Each end of a robot's frame is closed by a cross wall between two side plates, whose inner faces are 141 mm either side of the centre line. It stands on a 6 mm floor plate whose top is 31 mm above the ground, and the side plates end 165 mm above the ground. The floor plate has two slots for the wall, 12.2 x 6.2 mm, 100 mm either side of the centre line. The wall ties them together and carries a sensor bracket with about 1 kg of scanner and camera in front of it. The bracket's leg is 100 mm wide and bears from 85 to 115 mm above the ground, with two M5 screws 80 mm apart at 97 mm. The leg is 3 mm thick and the screws are 8 mm long. At the front end, cable bundles of up to 9 mm pass through the wall about 100 mm off centre, 143 mm above the ground. At the rear end none do: there the battery stands on the floor plate, 1.5 mm from the wall's inner face. Build rate: 600 walls a year.

The load is light, so the wall is there for squareness, a firm seat and a way for cables. A flat laser-cut plate of 6 mm S235 fills the space, 282 mm wide and 134 mm high. Two tabs locate it in the floor plate before it is welded on three sides. Along the floor the weld runs on the outer face only, since a fillet on the inner face of the rear wall would foul the battery.

Two windows, both 232 mm wide, leave a 25 mm frame at each side. The upper one runs from 120 to 152 mm above the ground and takes the cables. The lower one runs from 43 to 77 mm. Between them stays a band 43 mm high, which backs the whole 30 mm leg of the bracket. The two M5 threads are tapped through this band, so no nuts are needed behind it. The 8 mm screws end 1 mm short of the inner face; screws of 12 mm would stand 3 mm out of it and strike the battery, so longer ones must not be used. Corners of R12 keep the windows free of sharp notches.

CAD program (CadQuery, mm):

```python
"""End bulkhead, drawn flat: x runs across the robot from its centre line, y is the height above the ground."""

import cadquery as cq

BASE_Z = 25
BASE_T = 6
FLOOR = BASE_Z + BASE_T
WEB_Y = 141
BULKHEAD_T, BULKHEAD_TOP = 6, 165
TAB_W = 12
TAB_H = 5
WALL_TABS = (-100, 100)
SENSOR_BOLTS = 80
SENSOR_BOLT_Z = 97
SIDES = (-1, 1)  # left, right
CORNERS = [(end, side) for end in SIDES for side in SIDES]


def grid(length, width, centre=(0, 0)):
    """The corners of a hole pattern; two holes if one of its sizes is 0."""
    return sorted({(centre[0] + i * length / 2, centre[1] + j * width / 2) for i, j in CORNERS})


def tabs(places, foot):
    return (
        cq.Workplane("XY")
        .pushPoints([(x, foot - TAB_H / 2) for x in places])
        .rect(TAB_W, TAB_H)
        .extrude(BULKHEAD_T)
    )


END_BULKHEAD_HOLES = grid(SENSOR_BOLTS, 0, (0, SENSOR_BOLT_Z))
windows = [(60, 34), (136, 32)]
d = 5
holes = END_BULKHEAD_HOLES

wall = (
    cq.Workplane("XY")
    .center(0, (FLOOR + BULKHEAD_TOP) / 2)
    .rect(2 * WEB_Y, BULKHEAD_TOP - FLOOR)
    .extrude(BULKHEAD_T)
)
for z, height in windows:
    window = (
        cq.Workplane("XY")
        .center(0, z)
        .rect(2 * WEB_Y - 50, height)
        .extrude(BULKHEAD_T)
        .edges("|Z")
        .fillet(12)
    )
    wall = wall.cut(window)

wall = wall.union(tabs(WALL_TABS, FLOOR))
wall = wall.faces(">Z").workplane(origin=(0, 0, 0)).pushPoints(holes).hole(d)

result = wall
```
